Grippers bolt to the end of a 10 kg robot through this piece, which joins the last reducer to a standard tool face. Depths count outward from the reducer's output face.

- Reducer: 68 mm output with a 32 mm H7 bore, 4 mm deep, and six M4 threads on a 58.5 mm circle, first at 30°.
- Tool face at 13, to ISO 9409-1-40-4-M6: 50 mm h8 spigot, 25 mm H7 recess, four M6 on a 40 mm circle and one 6 mm H7 dowel hole on it.
- The tool's own rim must find at least 6 mm of free spigot.
- Load: 100 N, 26 N m of bending, 40 N m of peak torque.
- Tools are changed often; coolant splashes.
- A zero mark must be visible from the front, and stand in line with the notch at 180° in the rim of the reducer's case when the joint is at zero.
- 800 a year.

Frequent tool changes wear threads and fits, so the flange is steel: C45, turned, drilled and blackened.

A pilot of 31.96 mm, 3 mm long, centres it in the reducer. A rim 67 mm across and 4 mm thick takes the six M4 screws, and the 50 mm spigot rises from it to 13 mm.

Button heads are only 2.2 mm high, which leaves 13 − 4 − 2.2 = 6.8 mm of free spigot for the tool. At 7.6 mm across they just fit between spigot and rim. With 5 kN a screw and a friction of 0.12, the joint holds 6 × 5 × 29 × 0.12 = 104 N m, against a peak of 40.

The M6 holes go right through, for the longest thread. A tool screw may reach in 12 mm at most: past 13 mm it meets the reducer's face, pushes the flange off it and leaves the tool loose. The 25 mm recess is 6 mm deep, and a 16 mm hole continues behind it. The zero mark is drilled in the rim.

The part in build123d (millimetres):

```python
"""Tool flange."""

import math
from collections import namedtuple
from build123d import *

FLANGE_FACE = 100
LEAD_IN = 0.5
PLAY = 0.04
PITCH = {3: 0.5, 4: 0.7, 5: 0.8, 6: 1, 8: 1.25, 10: 1.5, 12: 1.75}
TAP_DRILL = {3: 2.5, 4: 3.3, 5: 4.2, 6: 5, 8: 6.8, 10: 8.5, 12: 10.2}
CLEAR = {3: 3.4, 4: 4.5, 5: 5.5, 6: 6.6, 8: 9, 10: 11, 12: 13.5, 16: 18}
KEYS = {8: (2, 8, 1), 12: (4, 12, 1.8), 14: (3, 8, 1.4), 16: (5, 16, 2.3)}  # DIN 6885 keys by shaft: width, length, depth in the hub; the one for 14 is smaller than the standard's; this flange has no key
DOWEL = (4, 12)
MARK = 2  # each joint has two witness marks, which stand in line at its zero


def polar(radius, angle, centre=(0, 0)):
    return (centre[0] + radius * math.cos(math.radians(angle)), centre[1] + radius * math.sin(math.radians(angle)))


def ring(circle, count, first=0, centre=(0, 0)):
    return [polar(circle / 2, first + k * 360 / count, centre) for k in range(count)]


def oblong(u0, u1, v0, v1, radius=0):
    return [(u0, v0, radius), (u1, v0, radius), (u1, v1, radius), (u0, v1, radius)]


def heading(a, b):
    return math.degrees(math.atan2(b[1] - a[1], b[0] - a[0]))


J4_PINION_TEETH = 20
J6_OUTPUT_FACE = 87
FLANGE_RIM, FLANGE_SCREWS, FLANGE_PILOT = (67, 4), ring(58.5, 6, 30), 32
TOOL_SPIGOT, TOOL_RECESS, TOOL_CIRCLE = 50, 25, 40  # ISO 9409-1-40-4-M6


def point(axis, u, v, level):
    return Vector({"X": (level, u, v), "Y": (u, level, v), "Z": (u, v, level)}[axis[-1]])


def way(side):
    return 1 if side[0] == "+" else -1


def plane(axis, level):
    return {"X": Plane.YZ.offset(level), "Y": Plane.XZ.offset(-level), "Z": Plane.XY.offset(level)}[axis[-1]]


def seat(side, at, level, turn=0):
    """A place whose z looks toward that side; its x is turned from the sketch's first axis."""
    return Plane(point(side, *at, level), point(side, *polar(1, turn), 0), point(side, 0, 0, way(side))).location


def corner_arcs(corners):
    """For each corner: where its arc starts, its middle, its end and its centre, and the angle that it turns through."""
    arcs = []
    for before, here, after in zip([corners[-1], *corners], corners, [*corners[1:], corners[0]]):
        radius, come, go = (*here, 0)[2], heading(before, here), heading(here, after)
        turn = (go - come + 180) % 360 - 180
        back, inward = radius * math.tan(math.radians(abs(turn) / 2)), math.copysign(90, turn)
        start = polar(-back, come, here)
        centre = polar(radius, come + inward, start)
        arcs.append((start, polar(radius, come - inward + turn / 2, centre), polar(back, go, here), centre, turn))
    return arcs


def inset(corners, amount):
    """An anticlockwise outline moved inward."""
    moved = []
    for before, here, arc in zip([corners[-1], *corners], corners, corner_arcs(corners)):
        radius, turn = (*here, 0)[2], arc[4]
        corner = polar(amount / math.cos(math.radians(turn / 2)), heading(before, here) + 90 + turn / 2, here)
        moved.append((*corner, radius and max(radius - amount * math.copysign(1, turn), 0.5)))
    return moved


def outline(corners, on=Plane.XY):
    arcs = corner_arcs(corners)
    with BuildSketch(on) as sketch:
        with BuildLine():
            for (start, middle, end, *_), following in zip(arcs, [*arcs[1:], arcs[0]]):
                if math.dist(start, end) > 1e-6:
                    ThreePointArc(start, middle, end)
                if math.dist(end, following[0]) > 1e-6:
                    Line(end, following[0])
        make_face()
    return sketch.sketch


def pad(axis, corners, start, end, draft=0, edge=0):
    """An outline extruded from start to end, narrowing by its draft, with the far edge rounded."""
    along = point(axis, 0, 0, math.copysign(1, end - start))
    with BuildPart() as part:
        if draft:
            narrow = inset(corners, abs(end - start) * math.tan(math.radians(draft)))
            loft([outline(corners, plane(axis, start)), outline(narrow, plane(axis, end))], ruled=True)
        else:
            extrude(outline(corners, plane(axis, start)), abs(end - start), along)
        if edge:
            fillet(part.faces().sort_by(Axis((0, 0, 0), along))[-1].edges(), edge)
    return part.part


def turned(profile):
    """A profile of (radius, z) revolved about Z."""
    with BuildPart() as part:
        revolve(outline(profile, Plane.XZ), Axis.Z)
    return part.part


def stepped(outside, inside=(), nose=(LEAD_IN, LEAD_IN)):
    """The profile of a turned piece from rows of (diameter, from, to), with a lead-in on each free end and mouth. nose: depth and length of the one on the upper end."""
    def side(rows, out, last):
        line = [p for d, start, end in rows for p in ((d / 2, start), (d / 2, end))]
        (r0, z0), (r1, z1) = line[0], line[-1]
        return [(r0 - out * LEAD_IN, z0), (r0, z0 + LEAD_IN), *line[1:-1], (r1, z1 - last[1]), (r1 - out * last[0], z1)]
    return side(outside, 1, nose) + (side(inside, -1, (LEAD_IN, LEAD_IN))[::-1] if inside else [(0, outside[-1][2]), (0, outside[0][1])])


BACKLASH = 0.05  # of the module, off each gear


def tooth_gaps(teeth):
    """What the hob takes from a blank: involute teeth, one of them on +x."""
    pitch, angle = teeth.module * teeth.count / 2, math.radians(teeth.angle)
    base, root, beyond = pitch * math.cos(angle), pitch - 1.25 * teeth.module, pitch + 1.1 * teeth.module
    spans = [(root, pitch), (pitch, beyond)] if teeth.count <= J4_PINION_TEETH else [(root, beyond)]

    def flank(radius, middle, hand):
        pressure = math.acos(min(base / radius, 1))
        half = teeth.module * (math.pi / 2 - BACKLASH) / (2 * pitch) + math.tan(angle) - angle - math.tan(pressure) + pressure
        return polar(radius, middle + hand * math.degrees(half))

    step = 360 / teeth.count
    with BuildLine() as tooth:
        for hand in (-1, 1):
            for low, high in spans:
                ThreePointArc(*[flank(r, 0, hand) for r in (low, (low + high) / 2, high)])
        Line(flank(beyond, 0, -1), flank(beyond, 0, 1))
        Line(flank(root, 0, 1), flank(root, step, -1))
    with BuildPart() as gaps:
        with BuildSketch(Plane.XY.offset(teeth.start)):
            Circle(beyond + 1)
            with BuildLine():
                add([tooth.line.rotate(Axis.Z, k * step) for k in range(teeth.count)])
            make_face(mode=Mode.SUBTRACT)
        extrude(amount=teeth.end - teeth.start)
    return gaps.part


Cut = namedtuple("Cut", "kind name side top floor d at cored", defaults=(0, (), 0))


def drilled(name, side, top, floor, d, at):
    return Cut("drill", name, side, top, floor, d, at)


def tapped(name, side, top, depth, d, at):
    return Cut("tap", name, side, top, top - way(side) * depth, d, at)


def dowelled(name, side, top, at, dowel=DOWEL):
    return Cut("ream", name, side, top, top - way(side) * (dowel[1] / 2 + 0.5), dowel[0], at)


def marked(joint, side, level, at):
    return drilled(f"{joint} witness mark", side, level + way(side) / 2, level - way(side) / 2, MARK, [at])


def pilot_hole(cut):
    """Diameter and full depth of the drill that goes before a tap or a reamer."""
    depth = abs(cut.top - cut.floor)
    if cut.kind == "tap":
        return TAP_DRILL[cut.d], depth + 3 * PITCH[cut.d]
    return (round(cut.d) - 0.2, depth + 1) if cut.kind == "ream" else (cut.d, depth)


def cut_profile(cut):
    r, depth = cut.d / 2, abs(cut.top - cut.floor)
    if cut.kind == "spigot":
        return [(r, -depth), (cut.cored / 2, -depth), (cut.cored / 2, 0), (r - LEAD_IN, 0), (r, -LEAD_IN)]
    if cut.kind == "bore":
        return [(0, -depth), (r, -depth), (r, -LEAD_IN), (r + LEAD_IN, 0), (0, 0)]
    if cut.kind in ("recess", "sink"):
        return [(0, -depth), (r, -depth), (r, 0), (0, 0)]
    drill, full = pilot_hole(cut)
    step = [(drill / 2, -depth), (r, -depth)] if drill < cut.d else []
    return [(0, -full - 0.3 * drill), (drill / 2, -full), *step, (r, 0), (0, 0)]


def cut_solids(cut):
    if cut.kind in ("face", "pocket", "slot"):
        return [pad(cut.side, cut.at, cut.floor, cut.top + way(cut.side) * (cut.kind == "face"))]
    if cut.kind == "ledge":
        return [pad(cut.side, cut.at, cut.top, cut.floor, edge=cut.d)]
    if cut.kind == "island":
        with BuildPart() as moat:
            add(pad(cut.side, inset(cut.at, -cut.d), cut.floor, cut.top))
            add(pad(cut.side, cut.at, cut.floor, cut.top), mode=Mode.SUBTRACT)
        return [moat.part]
    tool = turned(cut_profile(cut))
    return [seat(cut.side, at, cut.top, 17) * tool for at in cut.at]


def machine(cuts):
    """Takes these features from the part that is being built."""
    if cuts:
        add([solid for cut in cuts for solid in cut_solids(cut)], mode=Mode.SUBTRACT)


Round = namedtuple("Round", "outside inside teeth keyway cuts nose", defaults=((), None, None, (), (LEAD_IN, LEAD_IN)))
FLANGE_THICK = FLANGE_FACE - J6_OUTPUT_FACE
TOOL_FLANGE = Round([(FLANGE_PILOT - PLAY, -3, 0), (FLANGE_RIM[0], 0, FLANGE_RIM[1]), (TOOL_SPIGOT, FLANGE_RIM[1], FLANGE_THICK)], [(16, -3, FLANGE_THICK - 6), (TOOL_RECESS, FLANGE_THICK - 6, FLANGE_THICK)],
                    cuts=[drilled("screw holes", "+Z", FLANGE_RIM[1], -1, CLEAR[4], FLANGE_SCREWS), tapped("tool screws", "+Z", FLANGE_THICK, FLANGE_THICK + 2, 6, ring(TOOL_CIRCLE, 4, 45)),
                          dowelled("tool dowel", "+Z", FLANGE_THICK, [(0, TOOL_CIRCLE / 2)], (6, 12)), marked("J6", "+Z", FLANGE_RIM[1], (2.5 - FLANGE_RIM[0] / 2, 0))])
sizes = TOOL_FLANGE

with BuildPart() as piece:
    add(Rot(0, 0, 180) * turned(stepped(sizes.outside, sizes.inside, sizes.nose)))
    if sizes.teeth:
        add(tooth_gaps(sizes.teeth), mode=Mode.SUBTRACT)
    if sizes.keyway:
        shaft, start, end = sizes.keyway
        width, _, depth = KEYS[shaft]
        add(pad("Z", oblong(0, shaft / 2 + depth, -width / 2, width / 2), start, end), mode=Mode.SUBTRACT)
    machine(sizes.cuts)

result = piece.part
```
